The cap closes the top of a small outrunner's rotor and drives the propeller, at up to 53,200 rpm with 0.9 N of lift and 6.8 mN·m. Heights are from the motor's mounting face: it is pressed on a 2.02 mm shaft collar down to a shoulder at 8.3 mm, carries a steel ring of 12.4 mm bore and 13.6 mm outside whose top edge is at 7.0 mm, and spaces twelve magnets, 2.45 mm wide and 0.5 mm thick with tops at 6.4 mm, evenly inside that ring. The propeller sits at 10.3 mm on four M2 screws on a 5 mm circle, the stationary core, 11.0 mm across, reaches up to 6.55 mm and its coils up to 7.5 mm, and the yearly need is 80,000.

Shaft bore and ring seat must share an axis or the rotor shakes, so both are turned in one chucking. I use 6061-T6 for low mass; the steel ring does the magnetic work. The spigot is 12.42 mm, a 0.02 mm press in the ring, with a 0.3 mm lead. Twelve pockets 2.5 mm wide and 0.8 mm high are milled into its end, and the fingers left between them set the magnets' pitch without a jig. The fingers reach down beside the core, and their 11.4 mm bore clears it by 0.2 mm all round.

The hollow's ceiling at 8.3 mm clears the coils by 0.8 mm and leaves a hub 2.0 mm thick for the shaft's press fit. Four scallops and windows lighten the top and open it to air, leaving spokes 2.9 mm wide at their narrowest. The four screw holes lie in line with the spokes, where the metal is, and are countersunk to 2.3 mm. The cap is anodised black.

CAD program (FreeCAD, mm):

```python
"""Bell cap."""

import math

import FreeCAD as App
import Part
from FreeCAD import Vector

M2 = 2.0
BELL_D = 13.6
YOKE_BORE = 12.4
SEAM_Z = 7.0
RIM_Z = 9.0
BELL_TOP = 10.3
SPIGOT_H, BELL_BORE, CEILING_Z = 0.6, 11.4, 8.3
SPIGOT_D, SPIGOT_LEAD, FINGER_H = YOKE_BORE + 0.02, 0.3, 0.8  # the yoke is pressed on; fingers on the spigot space the magnets
MAGNET_TOP = SEAM_Z - SPIGOT_H
SPOKES, SCALLOP_AT, SCALLOP_R, BELL_CHAMFER = 4, 7.7, 4.0, 0.4
WINDOW_CORNER, WINDOW_LEDGE = 0.55, 0.05
PROP_CIRCLE, PROP_SINK_D = 5, 2.3  # propeller seat: 1.5 mm shaft, M2 on 5 mm
POLES = 12
POCKET_W = 2.5
HUB_BORE = 2.0


def polar(shape, count, start_angle=0):
    return [shape.rotated(Vector(0, 0, 0), Vector(0, 0, 1), start_angle + i * 360 / count)
            for i in range(count)]


def bell_window():
    outer = BELL_BORE / 2 - WINDOW_LEDGE
    inner = SCALLOP_R - WINDOW_LEDGE
    scallop = Vector(SCALLOP_AT, 0, 0)

    # centre of the corner round, tangent to both circles from the inside
    a, b = outer - WINDOW_CORNER, inner - WINDOW_CORNER
    x = (a**2 + SCALLOP_AT**2 - b**2) / (2 * SCALLOP_AT)
    centre = Vector(x, math.sqrt(a**2 - x**2), 0)
    u = centre * (1 / a)
    v = (centre - scallop) * (1 / b)
    p = centre + u * WINDOW_CORNER
    q = centre + v * WINDOW_CORNER
    m = centre + (u + v) * (WINDOW_CORNER / (u + v).Length)
    p2, q2, m2 = [Vector(k.x, -k.y, 0) for k in (p, q, m)]

    edges = [
        Part.Arc(p2, Vector(outer, 0, 0), p).toShape(),
        Part.Arc(p, m, q).toShape(),
        Part.Arc(q, Vector(SCALLOP_AT - inner, 0, 0), q2).toShape(),
        Part.Arc(q2, m2, p2).toShape(),
    ]
    return Part.Face(Part.Wire(edges))


r, spigot, mouth = BELL_D / 2, SPIGOT_D / 2, MAGNET_TOP - FINGER_H
profile = [
    (HUB_BORE / 2, CEILING_Z), (BELL_BORE / 2, CEILING_Z), (BELL_BORE / 2, mouth),
    (spigot - SPIGOT_LEAD, mouth), (spigot, mouth + SPIGOT_LEAD),
    (spigot, SEAM_Z), (r, SEAM_Z), (r, BELL_TOP - BELL_CHAMFER), (r - BELL_CHAMFER, BELL_TOP),
    (HUB_BORE / 2 + 0.15, BELL_TOP), (HUB_BORE / 2, BELL_TOP - 0.15),
]
points = [Vector(x, 0, z) for x, z in profile]
cap = Part.Face(Part.makePolygon(points + points[:1])).revolve(Vector(0, 0, 0), Vector(0, 0, 1), 360)

pocket = Part.makeBox(POCKET_W, POCKET_W, FINGER_H, Vector(spigot - POCKET_W / 2, -POCKET_W / 2, mouth))
cap = cap.cut(polar(pocket, POLES))

scallop = Part.makeCylinder(SCALLOP_R, BELL_TOP, Vector(SCALLOP_AT, 0, RIM_Z))
cap = cap.cut(polar(scallop, SPOKES, 180 / SPOKES))

window = bell_window().translated(Vector(0, 0, RIM_Z)).extrude(Vector(0, 0, CEILING_Z - RIM_Z))
cap = cap.cut(polar(window, SPOKES, 180 / SPOKES))

hole = Part.makeCylinder(M2 / 2, BELL_TOP, Vector(PROP_CIRCLE / 2, 0, 0))
cap = cap.cut(polar(hole, SPOKES))
# 90 degree countersink: as deep as its radius
sink = Part.makeCone(0, PROP_SINK_D / 2, PROP_SINK_D / 2, Vector(PROP_CIRCLE / 2, 0, BELL_TOP - PROP_SINK_D / 2))
cap = cap.cut(polar(sink, SPOKES))

result = cap.removeSplitter()
Part.show(result)
```
